When a pool cleaner is lifted out, the water in its hull must run off through openings that stay shut while the pump sucks from inside with up to 0.07 bar. This piece covers one such opening from outside: two windows side by side in a wall, each 23 mm wide and 20 mm high with a 4 mm bar between them, below a row of three 4 mm holes at 20 mm pitch, whose centres lie 8 mm above the windows' upper edge. The cleaner has three such openings: at the holes the wall is 3 mm thick in the rear one and 3.4 mm in the two at the sides. It has to open under a few centimetres of water, lives in chlorine and sun, and is needed 90,000 times a year.

A single piece of rubber can be valve, hinge and fastening at once. I press it from EPDM, which stands chlorine and sun.

The flap is a plate 56 x 36 mm and 2 mm thick. It overlaps the windows by 3 mm at the sides and below, so suction pulls it onto the wall all round, and the bar supports it in the middle.

Just above the windows a groove across the full width leaves 1 mm of rubber. The flap bends there, so a small head of water can open it while the plate stays flat.

Three barbed stalks pass through the holes. They are 4 mm thick with 5.4 mm barbs, and grip 3.1 mm: that leaves 0.1 mm of play on the 3 mm wall, and on the 3.4 mm walls the rubber stays stretched by 0.3 mm, which holds the flap snug. They need no screws, but tapered ends alone couldn't be pulled through by hand: they would enter the holes by only 1.1 mm before they jam, and so never come out behind the wall. Each taper therefore ends at 3 mm and runs on as a tail 15 mm long, which leaves 12 mm to pull on and is cut off 3 mm behind the wall once the barb has seated. The rubber is soft enough for the barbs to strip from a simple mould.

CAD program (CadQuery, mm):

```python
"""Drain flap."""

import cadquery as cq

DRAFT = 1  # degrees, on walls
CHASSIS_WALL = 3
DRAIN_W = 56
DRAIN_Z = 21
DRAIN_PLUG_Z = 49
DRAIN_PLUGS = (-20, 0, 20)
PLUG_HOLE = 4
PULL_TAIL = 15  # cut off 3 mm behind the wall once the barb has seated


def rubber_plug(x, grip):
    """A barbed stalk that is pulled through a wall by its tail."""
    r = PLUG_HOLE / 2
    return (
        cq.Workplane("XZ", origin=(x, 0, 0))
        .polyline([
            (0, 0),
            (r, 0),
            (r, grip),
            (r + 0.7, grip),
            (r + 0.7, grip + 0.8),
            (r - 0.5, grip + 3.5),
            (r - 0.5, grip + 3.5 + PULL_TAIL),
            (0, grip + 3.5 + PULL_TAIL),
        ])
        .close()
        .revolve(360, (0, 0), (0, 1))
    )


y0, y1 = DRAIN_Z - 3 - DRAIN_PLUG_Z, 5
outline = cq.Sketch().rect(DRAIN_W, y1 - y0).vertices().fillet(4)
flap = (
    cq.Workplane(cq.Plane((0, (y0 + y1) / 2, 0), (1, 0, 0), (0, 0, -1)))
    .placeSketch(outline)
    .extrude(2, taper=DRAFT)
)

# it bends here
groove = (
    cq.Workplane("XY", origin=(0, -4.75, -3))
    .rect(2 * DRAIN_W, 2.5)
    .extrude(2, taper=20)
)
flap = flap.cut(groove)

for x in DRAIN_PLUGS:
    flap = flap.union(rubber_plug(x, CHASSIS_WALL + 0.1))

result = flap
```
